- The closed left hand of a humanoid robot. It pushes, punches, breaks falls and carries a strapped-on 2 kg; it doesn't grip.
- Datum: the forearm's axis, with distances from its drive's output face toward the hand. Thumb forward, back of the hand outward.
- It mounts on an aluminium tube, 40 mm outside and 34 mm inside, which ends at 155 mm. The tube has M3 threads at front and rear, at 146 mm.
- The round forearm shell, 46 mm across, ends at 130 mm.
- A hard, hollow guard, 66 mm wide and 60 mm long, is bonded by its 2.5 mm rim to the back of the hand from 132 mm on. It is 24 mm wide at the wrist, 62 mm at 152 mm and 66 mm at its far end. It needs a nearly flat face 22 to 23 mm from the axis.
- Push with the elbow bent square: the shoulder's 50 N m at 0.20 m, 250 N.
- 400 a year.

The hand hits walls and floors, so it is one piece of moulded rubber with no hard core beyond the tube.

It slips 24 mm over the tube until an inner shoulder meets the tube's end. A push goes through that ring of 349 mm², at 250 / 349 = 0.7 MPa, and not through the screws. A punch or a fall takes the same way, but presses harder than these 250 N, by the blow of the moving arm or body. Two M3 screws only keep it on. Their heads lie in 6.5 mm wells, on nearly 4 mm of rubber.

Beyond the tube the fist stays hollow to 12 mm from the knuckles, which saves rubber and lets it give. Palm, fingers and thumb are all widest at 188 mm, so the mould can part there. Three grooves on the palm side mark four fingers. The back is left nearly flat for the guard. Corners of 12 mm, like those on the palm side, would leave at most 46 mm flat, and the long sides of the guard's rim would stand up to 5 mm off the rubber. So the back's two corners are only 2 mm from 148 mm on, which leaves 62 mm flat there and 66 mm at 188 mm, as wide as the guard. A palm that ended at 188 mm would stop 4 mm short of the guard's end, so it runs on to 193 mm and draws in by only 0.1 mm a side, to leave the mould.

CAD program (build123d, mm):

```python
"""Left fist."""

import math
from collections import namedtuple
from build123d import *

LEAD_IN = 0.3
DRAFT = 1
PITCH = {2: 0.4, 3: 0.5, 4: 0.7, 5: 0.8, 6: 1, 8: 1.25}
CLEARANCE = {2: 2.2, 3: 3.4, 4: 4.5, 5: 5.5, 6: 6.6}
SUNK_HEAD = {2: 4.48, 3: 6.72, 4: 8.96, 5: 11.2}  # ISO 10642
PATCH_CORNER = 21
STEM = 40
FOREARM_STEM = 155
WRIST = -131
KNUCKLES = -208
FIST_SCREW = -146
FIST_PARTING = -188
Z = Vector(0, 0, 1)
CUT = Mode.SUBTRACT
TAPER = math.tan(math.radians(DRAFT))


def both_sides(points):
    """A closed outline from its half, mirrored in the first coordinate."""
    return [*points, *((-u, v) for u, v in reversed(points))]


def outline(points, plane=Plane.XY, radius=0):
    """A polygon on the plane, facing as the plane does, with rounded corners."""
    turn = sum(a[0] * b[1] - a[1] * b[0] for a, b in zip(points, [*points[1:], points[0]]))
    face = Face(Wire.make_polygon(points if turn > 0 else points[::-1]))
    return plane * (face.fillet_2d(radius, face.vertices()) if radius else face)


def top_view(points, z0, z1, radius=0):
    """An outline in (x, y), extruded from z0 to z1."""
    return Solid.extrude(outline(points, Plane.XY.offset(z0), radius), Z * (z1 - z0))


def block(x0, x1, y0, y1, z0, z1):
    return Solid.make_box(abs(x1 - x0), abs(y1 - y0), abs(z1 - z0), Plane((min(x0, x1), min(y0, y1), min(z0, z1))))


def post(start, end, diameter):
    start, end = Vector(start), Vector(end)
    return Solid.make_cylinder(diameter / 2, (end - start).length, Plane(start, z_dir=end - start))


def half_section(profile):
    return outline(profile, Plane.XZ)


def cone(start, end, diameter, taper=TAPER):
    """A post that widens from its start by the draft."""
    start, end = Vector(start), Vector(end)
    length = (end - start).length
    return Solid.make_cone(diameter / 2, diameter / 2 + length * taper, length, Plane(start, z_dir=end - start))


def faceted(*sections):
    """A body with flat facets through polygons of as many corners."""
    return Solid.make_loft([face.outer_wire() for face in sections], ruled=True)


def on(plane, x=0, y=0, z=0, flip=False):
    """The plane moved in its own coordinates, and turned over about its y if flipped."""
    way = -1 if flip else 1
    return Plane(plane.from_local_coords((x, y, z)), x_dir=plane.x_dir * way, z_dir=plane.z_dir * way)


def drilled_depth(cut):
    """How deep the drill's full diameter goes under a thread or a reamed hole."""
    return cut.depth + (2 * PITCH[cut.d] if cut.kind == "tap" else 0.8)


def cutter(cut):
    """The room that a machined feature leaves."""
    kind, at, d, depth, above, length = cut
    r, top = d / 2, above + 0.01
    if kind == "slot":
        edges = [Edge.make_line((r, 0), (r, length)), Edge.make_three_point_arc((r, length), (0, length + r), (-r, length)),
                 Edge.make_line((-r, length), (-r, 0)), Edge.make_three_point_arc((-r, 0), (0, -r), (r, 0))]
        return on(at, z=-depth) * Solid.extrude(Face(Wire(edges)), Z * (depth + top))
    if kind == "flank":
        return at * block(-length / 2, length / 2, -d, 0, -depth, top)
    if kind == "recess":
        return on(at, z=-depth) * top_view(both_sides([(r, length / 2), (r, -length / 2)]), 0, depth + top, PATCH_CORNER)
    if kind == "sunk":
        head, shank = SUNK_HEAD[d] / 2, CLEARANCE[d] / 2
        wall = [(head + top, top), (shank, shank - head), (shank, -depth), (0, -depth)]
    elif kind in ("tap", "ream"):
        core, floor = (d - (PITCH[d] if kind == "tap" else 0.2)) / 2, -drilled_depth(cut)
        wall = [(r, top), (r, -depth), (core, -depth), (core, floor), (0, floor - core * math.tan(math.radians(20)))]
    elif kind == "seat" and not above:
        wall = [(r + LEAD_IN + top, top), (r, -LEAD_IN), (r, -depth), (0, -depth)]
    else:
        wall = [(r, top), (r, -depth), (0, -depth)]
    return at * Solid.revolve(half_section([(0, top), *wall]), 360, Axis.Z)


def machine(cuts):
    """Takes the features out of the part that is being built, kind by kind."""
    for kind in dict.fromkeys(cut.kind for cut in cuts):
        add([cutter(cut) for cut in cuts if cut.kind == kind], mode=CUT)


Moulding = namedtuple("Moulding", "body rooms pins", defaults=[()])


def moulded(moulding):
    with BuildPart() as part:
        add(moulding.body)
        for room in moulding.rooms:
            add(room, mode=CUT)
    return part.part


def other_hand(piece):
    with BuildPart() as part:
        add(piece)
        mirror(about=Plane.XZ, mode=Mode.REPLACE)
    return part.part


def turned(profile, cuts=()):
    """A piece off the lathe, with what is drilled and milled afterwards."""
    with BuildPart() as part:
        revolve(half_section(profile), Axis.Z)
        machine(cuts)
    return part.part


def fist():
    """A closed rubber hand with its back toward +y and its thumb toward +x.
    The drive's output face is z = 0 and the knuckles point toward -z, so the brief's 155 mm is z = -155."""
    with BuildPart() as body:
        for z, width, palm, back, corner in ((WRIST, 23, -23, 22, 12), (-148, 33, -24, 22.3, 2), (FIST_PARTING, 35, -25, 23, 2), (-193, 34.9, -24.9, 22.9, 2)):  # palm; the back's small corners leave a flat for the guard
            with BuildSketch(Plane.XY.offset(z)) as section, Locations((0, (palm + back) / 2)):
                Rectangle(2 * width, back - palm)
                fillet(section.vertices().group_by(Axis.Y)[0], 12)
                fillet(section.vertices().group_by(Axis.Y)[-1], corner)
        loft(ruled=True)
        for z, width, palm, back in ((-166, 27, -31, 10), (-171, 30, -36, 12), (FIST_PARTING, 31, -38, 20), (-203, 30, -31, 18), (KNUCKLES, 26, -22, 12)):  # fingers
            with BuildSketch(Plane.XY.offset(z)), Locations((0, (palm + back) / 2)):
                RectangleRounded(2 * width, back - palm, 5)
        loft(ruled=True)
        for z, x, width, palm in ((-140, 25, 8, -16), (-160, 29, 17, -41), (FIST_PARTING, 29, 19, -43), (-194, 28, 12, -37)):  # thumb
            with BuildSketch(Plane.XY.offset(z)), Locations((x, palm / 2 - 3)):
                RectangleRounded(width, -palm - 6, 0.4 * width)
        loft(ruled=True)
        add([faceted(*(outline([(x - 2, y - 8), (x + 2, y - 8), (x, y)], Plane.XY.offset(z)) for z, y in ((-165, -26), (-171, -32), (FIST_PARTING, -34), (-203, -27), (KNUCKLES - 1, -17)))) for x in (-15.5, 0, 15.5)], mode=CUT)
        add(turned([(0, WRIST), (STEM / 2 + 0.5, WRIST), (STEM / 2 + 0.05, -FOREARM_STEM), (15, -FOREARM_STEM), (13.5, FIST_PARTING), (0, FIST_PARTING)]), mode=CUT)
        add(fist_screw_holes(), mode=CUT)
    return Moulding(body.part, [cone(Z * FIST_PARTING, Z * (KNUCKLES + 12), 27, -0.1)])


def fist_screw_holes():
    return [post((way * 18, 0, FIST_SCREW), (way * 25, 0, FIST_SCREW), CLEARANCE[3]) + cone((way * 24, 0, FIST_SCREW), (way * 60, 0, FIST_SCREW), 6.5) for way in (1, -1)]


def make_fist(hand="left"):
    return other_hand(make_fist()) if hand == "right" else moulded(fist())


hand = "left"

result = other_hand(make_fist()) if hand == "right" else moulded(fist())
```
